A 16 mm gear motor drives the screw that raises a drone's leg, and it must come off for service without opening the drive. This piece holds it to the drive's housing. From the motor's axis: the motor's front has two M2 threads, 3 mm deep, at 5.5 mm to either side, and a boss 5 mm across and 1 mm high. The flat housing face, 34 mm wide, has M3 threads at 13 mm to either side and lies 2.5 mm from the motor's front. A deck passes 8.5 mm above the axis, and beyond 10 mm to either side nuts hang down to 4.5 mm above it. Starting torque is 0.05 N m; 400 pieces are made each year.

The gap fixes a flat plate of 2.5 mm. The load is tiny: 0.05 N m over screws 26 mm apart is 2 N each. Phenolic laminate is strong enough, light, and cut complete on a router.

The outline follows the room. A 16 mm disc backs the motor and stays 0.5 mm under the deck. Two ears, 6.6 mm high and 34 mm over their ends, reach the housing's threads and pass 1.2 mm below the nuts, so the plate slides out with the motor on it. Fillets of 2 mm ease the corners between ear and disc.

The M2 screws go in from the housing's side, so their heads must not stand out. They are countersunk to 4.6 mm. Screws 5 mm long then enter the motor by 2.5 mm, short of the thread's end. A 5.2 mm hole centres the plate on the boss, and the M3 holes are 3.2 mm.

The part in CadQuery (millimetres):

```python
"""Gear plate. The gear motor seats on z = 0, the housing on the countersunk side."""

import cadquery as cq

M2_CLEAR = 2.2
M3_CLEAR = 3.2
SINK = {2: 4.6, 3: 6.8}
PLATE = 2.5
CLAMP_W = 34
GEAR_PLATE_SCREWS, GEAR_PLATE_EAR = 26, 6.6  # the gear motor comes off with its plate, whose ears pass under the deck nuts
GEAR_D = 16
GEAR_BOSS = (5, 1)
GEAR_APART = 11


def both(points):
    """The points and their mirror images across the centre line."""
    return [(side * x, y) for x, y in points for side in (-1, 1)]


GEAR_SCREWS, GEAR_PLATE_HOLES = both([(GEAR_APART / 2, 0)]), both([(GEAR_PLATE_SCREWS / 2, 0)])

ears = cq.Workplane("XY").slot2D(CLAMP_W, GEAR_PLATE_EAR).extrude(PLATE)

plate = (
    cq.Workplane("XY")
    .circle(GEAR_D / 2)
    .extrude(PLATE)
    .union(ears)
    .edges("|Z")
    .edges(cq.selectors.BoxSelector((-GEAR_D / 2, -GEAR_D / 2, 0), (GEAR_D / 2, GEAR_D / 2, PLATE)))
    .fillet(2)
    .faces(">Z")
    .workplane(origin=(0, 0, PLATE))
    .hole(GEAR_BOSS[0] + 0.2)
    .pushPoints(GEAR_PLATE_HOLES)
    .hole(M3_CLEAR)
    .pushPoints(GEAR_SCREWS)
    .cskHole(M2_CLEAR, SINK[2], 90)
)

result = plate
```
